A tiny coreless motor needs a pinion to drive the first wheel of a servo's gear train. Take the motor's front face as zero, measuring outward along the shaft.

- Shaft: 0.8 mm, ending at 2.4 mm, with four raised ribs, 0.88 mm across, from 0.9 to 2.2 mm. The motor's nose stands 0.5 mm high.
- Wheel: 46 teeth, module 0.2, 25° pressure angle, profile shift −0.5 module, 9.46 mm across the tips. Its axis is 5.5 mm away and its face runs from 1.2 to 2.0 mm. It must turn 5.1 times slower than the motor.
- Another wheel passes overhead at 3.7 mm.
- Case: its floor ends at 1.0 mm and has a 3.02 mm hole for the nose. The motor goes in from below with the pinion already on, so the pinion must pass this hole.

On 4.8 V the motor stalls at 1.05 mN m and runs free at 14,500 rpm. The supply may reach 6 V, which raises both by a quarter. The mesh is greased. We need 30,000 pinions a year, and they must never slip on the shaft.

46 / 5.1 gives 9 teeth. The 5.5 mm centre distance equals 0.2 × 55 / 2, so the pinion's profile shift must balance the wheel's: +0.5 module. This also thickens the roots of so small a pinion.

At stall on 6 V the teeth carry 1.05 × 1.25 / 0.9 = 1.46 N, little enough for plain PA6, which is quiet at this speed and can be moulded in one shot. Teeth and bore lie in the same mould half, so they run true to each other.

The pinion is 1.5 mm long and sits from 0.9 to 2.4 mm on the shaft. It overlaps the wheel's 0.8 mm face by 0.3 mm or more at each side and clears the motor's nose by 0.4 mm. At 2.34 mm across the tips it passes the hole in the floor with 0.34 mm to spare all round.

The bore is 0.79 mm, a light press on the plain shaft, and the four ribs bite into it to carry the torque. Between bore and tooth roots 0.33 mm of wall remains.

CAD program (FreeCAD, mm):

```python
"""Motor pinion. The ribs of the motor's knurled shaft bite into its bore.

Its origin is on the axis at the underside, 0.9 mm out from the motor's front face; +Z points away from the motor.
"""

import math
import FreeCAD as App
import Part
from FreeCAD import Vector

MESH_1 = (0.2, (9, 46), (0.5, -0.5), (0.85, 1.15))
PINION = 0
PRESSURE_ANGLE = 25
BACKLASH, TIP_ROOM = 0.1, 0.2  # in modules
ROOT_ROUND = (0.15, 0.4)  # its least height in modules, of pinion and wheel; this pinion's starts at the base circle, 0.43 modules above the root
PINION_L = 1.5
PINION_TIGHT = 0.01
MOTOR_SHAFT_D = 0.8


def polar(radius, angle):
    return Vector(radius * math.cos(math.radians(angle)), radius * math.sin(math.radians(angle)), 0)


def root_and_tip(mesh, gear):
    """Root and tip radius of a mesh's pinion (0) or wheel (1)."""
    module, teeth, shifts, addenda = mesh
    middle = teeth[gear] / 2 + shifts[gear]
    return module * (middle - addenda[1 - gear] - TIP_ROOM), module * (middle + addenda[gear])


def gear_outline(mesh, gear, phase=0.0):
    """Involute spur teeth with round roots; the first stands phase pitches from +X."""
    module, teeth, shift = mesh[0], mesh[1][gear], mesh[2][gear]
    alpha = math.radians(PRESSURE_ANGLE)
    pitch_r = module * teeth / 2
    base_r, (root_r, tip_r) = pitch_r * math.cos(alpha), root_and_tip(mesh, gear)
    thickness = module * (math.pi / 2 + 2 * shift * math.tan(alpha) - BACKLASH / 2)

    def half_angle(radius):
        roll = math.acos(min(base_r / radius, 1))
        return math.degrees(thickness / (2 * pitch_r) + math.tan(alpha) - alpha - math.tan(roll) + roll)

    start_r = max(base_r, root_r + module * ROOT_ROUND[gear])
    flank = (start_r, 0.6 * start_r + 0.4 * tip_r, tip_r)
    step, edges = 360 / teeth, []
    for middle in ((k + phase) * step for k in range(teeth)):
        rising = [(r, -half_angle(r)) for r in flank]
        tip = [(tip_r, k * half_angle(tip_r)) for k in (-1, 0, 1)]
        falling = [(r, half_angle(r)) for r in reversed(flank)]
        root = [(start_r, half_angle(start_r)), (root_r, step / 2), (start_r, step - half_angle(start_r))]
        for arc in (rising, tip, falling, root):
            edges.append(Part.Arc(*[polar(r, middle + a) for r, a in arc]).toShape())
    return Part.Face(Part.Wire(edges))


pinion = gear_outline(MESH_1, PINION).extrude(Vector(0, 0, PINION_L))
pinion = pinion.cut(Part.makeCylinder((MOTOR_SHAFT_D - PINION_TIGHT) / 2, PINION_L))

result = pinion
Part.show(result)
```
